In a drone motor an 8 mm shaft turns in two 8 x 16 x 5 mm ball bearings. Their outer rings rest against the two ends of a land in an aluminium housing, 13.5 mm long, each end face true to ±0.015 mm. A screw in the shaft's end draws the inner rings, 10.6 mm across, toward each other. Something has to stand between those rings so that the screw's pull doesn't reach the balls; the bearings' end play allows a mismatch of 0.04 mm. It turns with the shaft at up to 6,400 rpm, and the motor runs warm. 1,200 are needed yearly.

Length is what matters here. The land's two faces can use up 0.03 of the 0.04 mm allowed, so the spacer gets the remaining 0.01: 13.5 ±0.01 mm. Spacer and land should both be gauged on every motor.

It is turned from 6061 bar. Being aluminium like the housing, it grows with the land as the motor warms; steel would grow only about half as much.

The bore is 8.1 mm, so it slips over the shaft and bears only on its ends. The outside is 10.4 mm, just inside the 10.6 mm inner rings: it gives them nearly their full face and can't touch the shields or outer rings. A 0.2 mm chamfer breaks one outer edge. The surface stays bare, since a coating would add to the length.

The part in build123d (millimetres):

```python
"""Shaft spacer."""

from build123d import *

BEARING = (8, 16, 5)  # 688-ZZ
BEARING_Z = (2.5, 21)
BELL_TOP = 31
BELL_CEILING = BELL_TOP - 2
COLLAR_OUT, COLLAR_BORE = [(5, 0), (5.2, 0.2), (5.2, BELL_CEILING - BEARING_Z[1] - BEARING[2])], 8.1
SHAFT_SPACER_OUT = [*COLLAR_OUT[:2], (COLLAR_OUT[-1][0], BEARING_Z[1] - BEARING_Z[0] - BEARING[2])]


def outline(points, plane=Plane.XY, corner=0, inset=0):
    with BuildSketch(plane) as s:
        with BuildLine():
            Polyline(*points, close=True)
        make_face()
        if inset:
            offset(amount=-inset, kind=Kind.INTERSECTION)
        if corner:
            fillet(s.vertices(), corner)
    return s.sketch


def half_section(outer, inner=None, along="Z"):
    """The section of a turned piece between its outer and its inner profile."""
    inner = list(inner or [(0, outer[0][1])])
    if inner[-1][1] != outer[-1][1]:
        inner.append((0, outer[-1][1]))
    points = list(outer) + inner[::-1]
    return outline(points, Plane.XZ) if along == "Z" else outline([(a, r) for r, a in points])


with BuildPart() as p:
    revolve(half_section(SHAFT_SPACER_OUT), Axis.Z)
    Hole(COLLAR_BORE / 2)

result = p.part
```
